This plate carries heat from a laptop's CPU into two heat pipes and takes the clamping force. Measure from its centre. The chip, up to 16 x 16 mm, presses on the underside through a thin thermal pad. Two flat pipes, 7.4 mm wide, are soldered on top at x = ±3.85 mm and run the plate's whole length in y. Two spring strips, 5 mm wide and 0.45 mm thick, lie on top along x = ±14.5 mm. They have 2.3 mm holes at y = ±3.75 mm, need support out to y = ±9 mm, and must be fixed there for good. The springs load the chip with up to 50 N and pull up to 26 N at each hole. Main-board posts at (±23, ±20) mm limit the plate to about 38 x 34 mm. We need 200,000 a year.

Heat has to spread from the chip to both pipes, so the plate is copper, 1.5 mm thick. At 34 mm wide it supports the spring strips over their full width. At 29 mm long it gives the pipes a good soldered length and stays clear of the posts.

Loose rivets would mean four more parts per plate. Instead the press half-shears four bosses, 2.2 mm across and 0.9 mm high, out of the sheet. That is 0.6 of the thickness, which leaves 0.6 mm joined all round. A pull of 26 N over π x 2.2 x 0.6 = 4.1 mm² is about 6 MPa, very little for copper. A pointed punch then spreads each boss to fill its 2.3 mm hole and form a 2.7 mm head, leaving a conical dimple. The pockets left underneath start 13.4 mm from the centre line, well outside the chip. The corners have a 1 mm radius.

The part in CadQuery (millimetres):

```python
"""CPU plate."""

import cadquery as cq

PLATE_T, PLATE_R = 1.5, 1
CPU_PLATE = (34, 29)
BOSS_D, BOSS_H, RIVET_HOLE, RIVET_HEAD, DIMPLE_D, DIMPLE_H = 2.2, 0.9, 2.3, 2.7, 2, 1
CPU_SPRING_T = 0.45
CPU_SPRING_W = 5
CPU_SPRING_X = (CPU_PLATE[0] - CPU_SPRING_W) / 2
CPU_RIVETS = [(CPU_SPRING_X, y) for y in (-3.75, 3.75)]


def both_sides(points):
    return points + [(-x, -y) for x, y in points]


size = CPU_PLATE
rivets = both_sides(CPU_RIVETS)
spring_t = CPU_SPRING_T

spare = BOSS_D**2 * BOSS_H - RIVET_HOLE**2 * spring_t + DIMPLE_D**2 * DIMPLE_H / 3
head_top = spring_t + spare / RIVET_HEAD**2

plate = (
    cq.Workplane("XY")
    .rect(*size)
    .extrude(-PLATE_T)
    .edges("|Z")
    .fillet(PLATE_R)
)
recesses = (
    cq.Workplane("XY", origin=(0, 0, -PLATE_T))
    .pushPoints(rivets)
    .circle(BOSS_D / 2)
    .extrude(BOSS_H)
)
shanks = cq.Workplane("XY").pushPoints(rivets).circle(RIVET_HOLE / 2).extrude(spring_t)
heads = (
    cq.Workplane("XY", origin=(0, 0, spring_t))
    .pushPoints(rivets)
    .circle(RIVET_HEAD / 2)
    .extrude(head_top - spring_t)
)
dimple = cq.Solid.makeCone(
    0.1, DIMPLE_D / 2, DIMPLE_H, pnt=cq.Vector(0, 0, head_top - DIMPLE_H)
)
dimples = cq.Workplane("XY").pushPoints(rivets).eachpoint(lambda loc: dimple.moved(loc))

result = plate.cut(recesses).union(shanks).union(heads).cut(dimples)
```
